Design the pulley at the undriven end of a cleaning robot's track. It turns the belt round and is pulled outward to tension it.

The belt is a T10 timing belt, 80 mm wide, with teeth 2.5 mm high and 5.3 mm wide at the root. A V-shaped guide rib, 13 mm wide at the root of the teeth, 6.5 mm high and with 19 degree flanks, runs along its middle. The axle is 68 mm above the glass, and the belt with its tread is 8.45 mm thick from the root of the teeth outward. Two sealed bearings, 12 x 28 x 8 mm, sit on the fixed axle; the side plates are 116 mm apart.

The belt loads the pulley with up to 1,300 N. Weight counts, because people carry the robot. It runs wet and gritty. We build 400 a year and have no money for special cutters.

The axle height less the belt's thickness sets the outside radius: 68 - 8.45 = 59.55 mm, which is a 38-tooth T10 pulley. I turn it 80 mm wide from 6061 bar.

A T10 hob would be a special cutter, so the teeth are cut with a stock module 3 gear hob with a 14.5 degree pressure angle. Its gaps are 6.9 mm wide at the rim and 6.75 mm deep, and the belt's 5.3 mm teeth drop in freely. That is enough for a pulley that drives nothing. A groove 13.5 mm wide and 7.5 mm deep takes the guide rib.

A solid blank would weigh 2.4 kg. A recess 36 mm deep in each face takes out about 1.25 kg in all and leaves an 8 mm web between a 38 mm hub and the rim.

The bearing seats, 27.98 mm across and 8.3 mm deep, are at the outer ends, so each bearing takes 650 N. The outer rings turn with the pulley and are pressed in. It is anodised.

CAD program (CadQuery, mm):

```python
"""Idler pulley."""

import math
import cadquery as cq

N7 = 0.02
BEARINGS = {"6001": (12, 28, 8)}
END_FLOAT = 0.3
BELT_W = 80
GUIDE_FLANK = 19
GROOVE_W = 13.5
GROOVE_DEPTH = 7.5
PULLEY_TEETH, PULLEY_R, PULLEY_W = 38, 59.55, BELT_W  # the outside radius of a T10 pulley, which the belt lies on
HOB_MODULE, HOB_ANGLE = 3, 14.5  # leaves gaps 6.9 wide with 20 degree flanks, deeper than a T10 hob's
HUB_D, HUB_BORE, RECESSES = 38, 26, [(49.5, 30), (47, 36)]  # the recesses' radius and depth, from each face


def broken(points, c=0.5):
    """A turned piece's half section (r, z), anticlockwise, with a chamfer on each outside corner."""
    out = []
    for a, b, d in zip(points[-1:] + points, points, points[1:] + points[:1]):
        corner = cq.Vector(*b)
        u, v = corner - cq.Vector(*a), cq.Vector(*d) - corner
        if b[0] and u.cross(v).z > 0 and abs(u.dot(v)) < 1e-9:
            size = min(c, 0.3 * u.Length, 0.3 * v.Length)
            out += [(p.x, p.y) for p in (corner - u.normalized() * size, corner + v.normalized() * size)]
        else:
            out.append(b)
    return out


def stepped(*steps):
    """Points (r, z) along diameters that each run up to a z."""
    starts = [0.0, *(z for _, z in steps)]
    return [p for (d, z), z0 in zip(steps, starts) for p in ((d / 2, z0), (d / 2, z))]


def section(outside, inside):
    """A half section from its outside and inside steps (diameter, up to z)."""
    return broken(stepped(*outside) + stepped(*inside)[::-1])


def turn(points):
    """The solid that a half section (r, z) sweeps about the z axis."""
    return cq.Workplane("XZ").polyline(points).close().revolve(360, (0, 0, 0), (0, 1, 0))


def vee(width, depth, r, z):
    """The section (r, z) of the V-guide or of its groove, which has this width at the radius r."""
    tip = width / 2 - depth * math.tan(math.radians(GUIDE_FLANK))
    return [(r, z + width / 2), (r - depth, z + tip), (r - depth, z - tip), (r, z - width / 2)]


PULLEY_GROOVE = vee(GROOVE_W, GROOVE_DEPTH, PULLEY_R, PULLEY_W / 2)
IDLER_SEAT, IDLER_SEAT_L = BEARINGS["6001"][1] - N7, BEARINGS["6001"][2] + END_FLOAT
IDLER_PULLEY = section([(2 * PULLEY_R, PULLEY_W)], [(IDLER_SEAT, IDLER_SEAT_L), (HUB_BORE, PULLEY_W - IDLER_SEAT_L), (IDLER_SEAT, PULLEY_W)])
HOB_SHIFT = PULLEY_R / HOB_MODULE - PULLEY_TEETH / 2 - 1


def tooth_gap():
    """The gap that the hob generates, about +x."""
    angle, pitch_r = math.radians(HOB_ANGLE), HOB_MODULE * PULLEY_TEETH / 2
    base, root = pitch_r * math.cos(angle), PULLEY_R - 2.25 * HOB_MODULE
    tip = PULLEY_R + 0.2

    def flank(r, side):
        roll = math.sqrt(max((r / base) ** 2 - 1, 0))
        half = (math.pi / 2 - 2 * HOB_SHIFT * math.tan(angle)) / PULLEY_TEETH + roll - math.atan(roll) - math.tan(angle) + angle
        return r * math.cos(half), side * r * math.sin(half)

    return (
        cq.Workplane("XY")
        .moveTo(*flank(root, -1))
        .lineTo(*flank(base, -1))
        .threePointArc(flank(pitch_r, -1), flank(tip, -1))
        .lineTo(*flank(tip, 1))
        .threePointArc(flank(pitch_r, 1), flank(base, 1))
        .lineTo(*flank(root, 1))
        .close()
        .extrude(PULLEY_W)
    )


def pulley(half):
    """A turned blank with the V-guide's groove, a recess in each face, and hobbed teeth."""
    body = turn(half).cut(turn(PULLEY_GROOVE))
    for r, depth in RECESSES:
        for z0, z1 in ((0, depth), (PULLEY_W - depth, PULLEY_W)):
            body = body.cut(turn([(HUB_D / 2, z0), (r, z0), (r, z1), (HUB_D / 2, z1)]))
    gap = tooth_gap().val()
    gaps = (
        cq.Workplane("XY")
        .polarArray(0, 180 / PULLEY_TEETH, 360, PULLEY_TEETH)
        .eachpoint(lambda loc: gap.moved(loc))
    )
    return body.cut(gaps)


result = pulley(IDLER_PULLEY)
```
